Two 6 kg batteries stand end to end in a mower's control box and must stay down when the machine tilts, bumps or rolls over. A bar across their tops holds them. Datum: the middle of the pair, at the level of the tops.

- Together the batteries are 362.5 mm long and 77 mm wide.
- An M6 rod comes up from the floor at each end, 189 mm from the middle and 3 mm behind the batteries' centre line. It ends 12 mm above the tops.
- The pole recesses start 12 mm ahead of the centre line. The poles lie 6 mm below the tops.
- The lid is 15 mm above the tops.
- Upward load: 240 N, spread along the bar.
- Dry, with some dust.
- 300 a year.

Height is short: 15 mm under the lid, of which a lock nut takes 7. A flat strip 4 mm thick fits, where an angle or a tube would crowd the lid.

Over a span of 378 mm, 240 N spread evenly gives 240 × 378 / 8 = 11.3 N m. A strip 24 mm wide has 64 mm³ to resist it, so the stress is 177 N/mm², below the 235 at which S235 yields.

The width also keeps the steel off the poles. With the rods 3 mm behind the centre line, the front edge ends 3 mm short of the recesses. Its paint doesn't count as insulation, for it chips at the edges and wears through under the nuts; cover the poles before the bar is lifted off.

The bar is laser cut, 398 mm long, with two 6.6 mm holes for the rods and rounded corners. It has no bends, and lifts off after two nuts.

The model, in FreeCAD:

```python
"""Battery bar. The origin is midway between the rods, at the level of the batteries' tops: 3 mm behind the brief's datum."""

import FreeCAD as App
import Part
from FreeCAD import Vector

SIDES = (1, -1)  # right, left

PLATE = 4
CLEAR = {3: 3.4, 4: 4.5, 5: 5.5, 6: 6.6, 8: 9, 10: 11}
BATTERY_ROD = (189, -400)


def pad(x0, x1, y0, y1, height, radius):
    """A plate on z = 0 with its upright edges rounded."""
    box = Part.makeBox(x1 - x0, y1 - y0, height, Vector(x0, y0, 0))
    upright = [e for e in box.Edges if abs(e.BoundBox.ZLength - height) < 0.01]
    return box.makeFillet(radius, upright)


x = BATTERY_ROD[0]
bar = pad(-x - 10, x + 10, -12, 12, PLATE, 4)
for side in SIDES:
    bar = bar.cut(Part.makeCylinder(CLEAR[6] / 2, PLATE + 2, Vector(side * x, 0, -1)))

result = bar
Part.show(result)
```
